- Turns the lead screw of a car jack by hand, folds along the jack's front and can't be taken off.
- Datum: the point where the screw's axis meets a 9.7 mm cross hole in its head. The head is 17 mm across flats there. The crank hinges in this hole.
- In use: up to 100 N at the hand, 150 mm off the screw's axis.
- Folded, it runs back past a knee pin whose tip is 33 mm along from the datum and 27.5 mm to the front.
- A catch is welded to it 254 mm along, where the folded crank's centre line must be 29 mm to the front, in the crank's own plane. The rod's spring must press the catch on the domed end of a rivet in the jack's base with 30 N.
- A soft grip is pushed on the free end and mustn't pull off.
- Damp tray. 200,000 a year.

One bent rod does the work of hinge, arm and handle. It's 9.525 mm S355, bright drawn, and zinc plated against the damp. Drawing matters: 100 N at the grip, about 380 mm from the hinge, bends the rod with 38 N m, or 38,000 / 82 = 463 MPa where the lugs are swaged. As drawn, the rod yields at about 520 MPa.

The short leg lies in the screw's cross hole. Once it's through, a lug is swaged on each side of the head, 12 mm across against the 9.7 mm hole, with 0.3 mm of room to the flats. The leg can turn but not slide out.

From there the rod goes out round the knee pin in a vee and comes back alongside the jack, almost parallel to the screw. When the crank is folded, its vee sits at 90°. Made to that shape, it would press the catch on its rivet with nothing instead of 30 N. So the vee is bent 2° further, to 92°: that sets the rod 217 x tan 2° = 7.6 mm nearer the jack at the catch, and the rivet holds it out against its spring. All bends have a 20 mm radius, just over two diameters, so one bending tool makes them. The free end is upset to 11 mm over 2 mm, for the grip to catch behind.

The part in CadQuery (millimetres):

```python
"""Crank."""

from math import cos, radians, sin, tan
import cadquery as cq

PLAY = 0.3
HEX_AF = 17
ROD_D = 9.525
ROD_BEND = 20
LEG_BACK, LEG_FRONT, VEE_IN, VEE_OUT, VEE_ANGLE, REACH, TOE_IN = 27, 20, 55, 40, 42, 323, 1.5
PRESET = 2  # the vee is bent so many degrees further than it sits folded, and presses the catch on its rivet with 30 N
LUG_L, LUG_T, LUG_SPAN, LUG_CORE, LUG_R = 5.5, 1.8, 12, 7.5, 1.5
BARB = (11, 2)


def polar(r, angle):
    return r * cos(radians(angle)), r * sin(radians(angle))


def crank_corners():
    """The crank's centre line, lying flat. The leg that hinges in the screw's head runs along y."""
    corners = [cq.Vector(0, LEG_BACK), cq.Vector(0, -LEG_FRONT)]
    for length, angle in ((VEE_IN, VEE_ANGLE - 90), (VEE_OUT, VEE_ANGLE + PRESET), (REACH, TOE_IN + PRESET)):
        corners.append(corners[-1] + cq.Vector(*polar(length, angle)))
    return corners


swaged = True

corners = crank_corners()
path = cq.Workplane("XY").moveTo(corners[0].x, corners[0].y)
for before, corner, after in zip(corners, corners[1:], corners[2:]):
    back, ahead = (before - corner).normalized(), (after - corner).normalized()
    setback = ROD_BEND / tan(back.getAngle(ahead) / 2)
    start, end = corner + back * setback, corner + ahead * setback
    path = path.lineTo(start.x, start.y).tangentArcPoint((end.x, end.y), relative=False)
path = path.lineTo(corners[-1].x, corners[-1].y).wire()

crank = cq.Workplane("XZ", origin=(0, LEG_BACK, 0)).circle(ROD_D / 2).sweep(path)

barb_plane = cq.Plane(origin=corners[-1], xDir=(0, 0, 1), normal=corners[-2] - corners[-1])
crank = crank.union(cq.Workplane(barb_plane).circle(BARB[0] / 2).extrude(BARB[1]))

if swaged:  # lugs, pinched out of the rod on both sides of the screw's head, keep it captive
    lug_spacing = HEX_AF + LUG_L + 2 * PLAY
    lugs = (
        cq.Sketch()
        .rarray(lug_spacing, 1, 2, 1)
        .rect(LUG_L, LUG_SPAN)
        .reset()
        .vertices()
        .fillet(LUG_R)
        .reset()
        .rarray(lug_spacing, 1, 2, 1)
        .rect(LUG_L, LUG_CORE, mode="s")
        .reset()
    )
    crank = crank.cut(cq.Workplane("YZ").placeSketch(lugs).extrude(ROD_D, both=True))
    crank = crank.union(cq.Workplane("YZ").placeSketch(lugs).extrude(LUG_T / 2, both=True))

result = crank
```
